Piezo stacks in a positioning stage must be squeezed hard between two steel seats before the glue sets. These pieces fill the last gap and make the squeeze, two to a gap.
- The seats are flat, parallel and 24.34 mm apart; stacks, foils and shim take 22.70 mm of that.
- The filled gap must end up 0.045 mm oversize, which gives 1400 N.
- The stacks are 5 mm wide and need backing from 1.45 to 13.35 mm above the frame's underside.
- The first piece stands on a ledge 0.6 mm above the underside; the second comes in from above. Nothing may rise past 14.8 mm.
- The squeeze must hold by itself while the adhesive cures, and must allow fine adjustment.
- 400 a year.

A pair of opposed tapers keeps its outer faces parallel, so the ceramic is pressed squarely. I choose 1 in 14: the 0.045 mm of squeeze then takes 0.63 mm of pressing, which is easy to control by hand feed. The slope of 0.071 is below the friction of steel on steel, so the wedge stays where it is left.

Each piece is 13 mm long and 5 mm wide, 0.4 mm thick at the tip and 1.33 mm at the butt. With the second wedge 0.6 mm higher than the first, they overlap for 12.4 mm, which backs the full height of the stacks, and together measure 1.69 mm. The second one's foot stays 0.6 mm above the ledge, so there is room to press it further.

A 13 × 5 mm blank is laser-cut from 301 spring strip, and the taper is then ground on its face. That keeps the rough laser edges off the faces that carry the 1400 N.

CAD program (OpenSCAD, mm):

```openscad
// Wedge. Lies on its square face, with its thin end at -x. The taper locks itself.

$fn = 96;

stack_w = 5;

// one wedge is part of the pack, and the other is pressed in behind it
wedge_l = 13;
wedge_tip = 0.4;
wedge_taper = 1 / 14;

module wedge() {
    rotate([90, 0, 0])
        linear_extrude(height = stack_w, center = true)
            polygon([
                [-wedge_l / 2, 0],
                [wedge_l / 2, 0],
                [wedge_l / 2, wedge_tip + wedge_taper * wedge_l],
                [-wedge_l / 2, wedge_tip]
            ]);
}

wedge();
```
